Two motor driver chips stand along the front edge of a circuit board and need somewhere to put their heat. The board sits over a 3 mm aluminium tray, which is large enough to spread it. Design the link.

Origin: the tray's upper face, midway between the chips, in the plane of their metal tabs' backs; y forward, away from the board. The tabs are 20 mm wide, 1.6 thick, and lie between z 15 and 33. Their screw holes are at x ±24, z 29.6, for M3 × 6 screws from the board's side. The board's edge is at y −0.5, its underside at z 9, with solder points 2 mm below that. Board pillars stand at x ±70. The tray has 4.5 mm holes at x ±30, y −18 for M4 × 8 screws from below, and turns up from y 10.

Count on 3 W per chip at the motors' steady 2 A. We need 50 a year, and the tabs must seat flat.

Heat has to go from upright tabs to a flat tray, so the natural shape is an angle. Standard 6061 angle, 40 × 50 × 4 mm, is sawn to 90 mm, then drilled and tapped in a jig. No milling is needed, since the bar's inner face is flat enough for the tabs.

The 50 mm leg stands behind the chips and the 40 mm foot runs back under the board. Its 4 mm thickness leaves 3 mm below the solder points. The 90 mm length spans both tabs and stays between the pillars.

Two M3 threads at ±24 mm, 29.6 high, take the chip screws through the full 4 mm wall. Two M4 threads in the foot, 60 mm apart, pull it down on the tray.

The conduction is ample: 6 W over 30 mm through 90 × 4 mm of aluminium drops 6 × 0.03 / (167 × 0.00036) = 3 K. The leg's top, above the chips, gives some heat to the air as well.

CAD program (OpenSCAD, mm):

```openscad
// Heat sink. Leads the driver chips' heat into the tray.
//
// Drawn half a turn about z from the brief: y = 0 is the leg's front face, 4 mm ahead of the tabs' backs, and y runs back under the board.
// The brief's y is 4 minus the y here; z is the same.

$fn = 96;

PLATE = 3;
STANDOFF_L = 12;
CLEARANCE = 15;
TRAY_UNDER = CLEARANCE + 3.5;  // heads and nuts hang below it
TRAY_TOP = TRAY_UNDER + PLATE;
PCB_T = 1.6;
MOTOR_BOARD_Z = TRAY_UNDER + STANDOFF_L;
ANGLE_BAR = [40, 50, 4];  // foot, upright, wall
SINK_L = 90;
SINK_SCREWS = 60;
SINK_SCREW_IN = 22;
CHIP_X = 24;
CHIP_HOLE_Z = 19;
eps = 0.1;

module angle_section() {
    foot = ANGLE_BAR[0];
    upright = ANGLE_BAR[1];
    wall = ANGLE_BAR[2];
    polygon([[0, 0], [foot, 0], [foot, wall], [wall, wall], [wall, upright], [0, upright]]);
}

CHIP_SCREW_UP = MOTOR_BOARD_Z + PCB_T + CHIP_HOLE_Z - TRAY_TOP;

module sink() {
    wall = ANGLE_BAR[2];
    difference() {
        rotate([90, 0, 90])
            linear_extrude(SINK_L, center = true)
                angle_section();
        for (s = [1, -1]) {
            translate([s * SINK_SCREWS / 2, SINK_SCREW_IN, -eps])
                cylinder(h = wall + 2 * eps, d = 4);
            translate([s * CHIP_X, -eps, CHIP_SCREW_UP])
                rotate([-90, 0, 0])
                    cylinder(h = wall + 2 * eps, d = 3);
        }
    }
}

sink();
```
